This plate closes the connector box at the back of a welding robot's base and carries the two cable sockets and a small battery board. 800 are needed a year.

Datum: centre of the box face, seen from inside the box; x right, y up, in mm.

- Box rim: 220 × 156, corner radius 12, opening 192 × 132. M4 threads at x ±103, y −64, 0 and 64.
- A foam gasket lies between rim and plate.
- Two sockets on the outside, centred at (−62, 0) and (−6, 0). Each needs a 35 × 86 opening and four M4 screws at ±16, ±51.5 from its centre. The first brings in the motors' 220 V; the cast-iron base is earthed.
- Board inside, on four M3 standoffs with 4 mm of male thread, at x 29 and 85, y ±43.
- Heavy plugs are pushed in and pulled out by hand. There is no room for loose nuts behind the sockets.
- Workshop dust and splashes.

The plate has to take plug forces and hold threads without nuts, so thickness comes first. I use 4 mm mild steel S235. It gives the M4 socket screws nearly six turns and takes the full 4 mm of the standoffs' M3 studs.

Everything lies in one plane, so the plate is laser cut with no bends, then tapped, deburred and powder coated with its threads masked. Foam and powder part it from the base, and there is 220 V behind it, so it has an earth lead of its own. A toothed washer under a rim screw wouldn't do: that screw only squeezes foam, too softly for the teeth to bite surely. A ninth M4 thread, at (−34, 57), takes an M4 × 6 screw from inside, and the inner face is masked round it, 12 mm across, to stay bare. Under the head lie a plain washer of 0.8 mm, the lead's ring terminal of 0.8 and a toothed washer of 0.5. That leaves 6 − 2.1 = 3.9 mm for the 4 mm plate, so the screw doesn't stand out, and sealant on its thread keeps splashes out. The wiring's designer is asked for the lead, 2.5 mm² and 150 mm long, from the first socket's earth terminal, which lies 103 mm away at the socket's lower end. It earths the plate even when that is off the box with its plugs in. The outline follows the rim, 220 × 156 with 12 mm corners, so no edge stands out for a sleeve to catch. Six 4.5 mm holes take the rim screws.

The two socket openings have 2 mm corner radii. With the sockets 56 mm apart, a web of 56 − 35 = 21 mm stays between the openings and keeps the plate stiff where the plugs push. The board's four tapped holes sit beside them, over the part of the box opening that is left free.

The part in build123d (millimetres):

```python
"""Connector plate. The origin lies 94 below the centre of the box face, on the plate's outer side; z points into the box."""

import math
from collections import namedtuple
from build123d import *

CENTRE = (0, 0)
CLEAR = {3: 3.4, 4: 4.5, 5: 5.5, 6: 6.6, 8: 9, 10: 11, 12: 13.5, 14: 15.5}
UP = (Align.CENTER, Align.CENTER, Align.MIN)


def polar(r, degrees, centre=CENTRE):
    return centre[0] + r * math.cos(math.radians(degrees)), centre[1] + r * math.sin(math.radians(degrees))


def grid(across, along):
    return [(a, b) for a in across for b in along]


def corners(a0, a1, b0, b1, r):
    """A rounded rectangle as the corner circles of a contour."""
    return [(a0 + r, b0 + r, r), (a1 - r, b0 + r, r), (a1 - r, b1 - r, r), (a0 + r, b1 - r, r)]


BOX_HALF = 110
BOX_Z = (16, 172)
BOX_FACE = corners(-BOX_HALF, BOX_HALF, *BOX_Z, 12)
BOX_SPOTS = grid((-103, 103), (30, 94, 158))
SOCKETS, SOCKET_CUT, SOCKET_SPOTS = [(-62, 94), (-6, 94)], (35, 86), grid((-16, 16), (-51.5, 51.5))  # Han 16B bulkhead pattern
BOARD_AT = (57, 94)
BOARD_SPOTS = grid((-28, 28), (-43, 43))
EARTH_AT = (-34, 151)  # screw of the plate's earth lead; the inner face stays bare round it, 12 across


def spot(way, level, at=CENTRE):
    """The point at a level along an axis; at holds its other two coordinates, in the order x, y, z."""
    return Vector(*at[:"XYZ".index(way[1])], level, *at["XYZ".index(way[1]):])


def tangents(circles, inset=0.0):
    """For circles (a, b, r) in counter-clockwise order, hollow where r is negative: where the outline joins, passes and leaves each."""
    discs = [(a, b, r - inset) for a, b, r in circles]
    normals = [math.degrees(math.atan2(q[1] - p[1], q[0] - p[0]) - math.acos((p[2] - q[2]) / math.dist(p[:2], q[:2]))) for p, q in zip(discs, discs[1:] + discs[:1])]
    sweeps = [(n - m) % 360 if d[2] > 0 else -((m - n) % 360) for d, m, n in zip(discs, normals[-1:] + normals, normals)]
    return [[polar(d[2], n - s * f, d) for f in (1, 0.5, 0)] for d, n, s in zip(discs, normals, sweeps)]


def contour(circles, inset=0.0, axis="Z", level=0.0):
    """The face inside arcs of those circles and their common tangents, square to an axis."""
    arcs = [[spot("+" + axis, level, p) for p in arc] for arc in tangents(circles, inset)]
    return Face(Wire([edge for a, b in zip(arcs, arcs[1:] + arcs[:1]) for edge in (Edge.make_three_point_arc(*a), Edge.make_line(a[2], b[0]))]))


def moved(spots, to):
    return [(a + to[0], b + to[1]) for a, b in spots]


Plate = namedtuple("Plate", "outline t holes windows taps", defaults=((), (), ()))  # holes: (diameter, spots); taps: (thread, spots)


def outline_face(circles):
    return contour(circles) if len(circles) > 1 else Pos(*circles[0][:2]) * Face(Wire.make_circle(circles[0][2]))


CONNECTOR_PLATE = Plate(BOX_FACE, 4, [(CLEAR[4], BOX_SPOTS)], [corners(y - SOCKET_CUT[0] / 2, y + SOCKET_CUT[0] / 2, z - SOCKET_CUT[1] / 2, z + SOCKET_CUT[1] / 2, 2) for y, z in SOCKETS],
                        [(4, [p for at in SOCKETS for p in moved(SOCKET_SPOTS, at)] + [EARTH_AT]), (3, moved(BOARD_SPOTS, BOARD_AT))])
plate = CONNECTOR_PLATE

with BuildPart() as part:
    extrude(outline_face(plate.outline), plate.t, dir=(0, 0, 1))
    for window in plate.windows:
        extrude(outline_face(window), plate.t, dir=(0, 0, 1), mode=Mode.SUBTRACT)
    for d, spots in (*plate.holes, *plate.taps):
        with Locations(*spots):
            Cylinder(d / 2, plate.t, align=UP, mode=Mode.SUBTRACT)

result = part.part
```
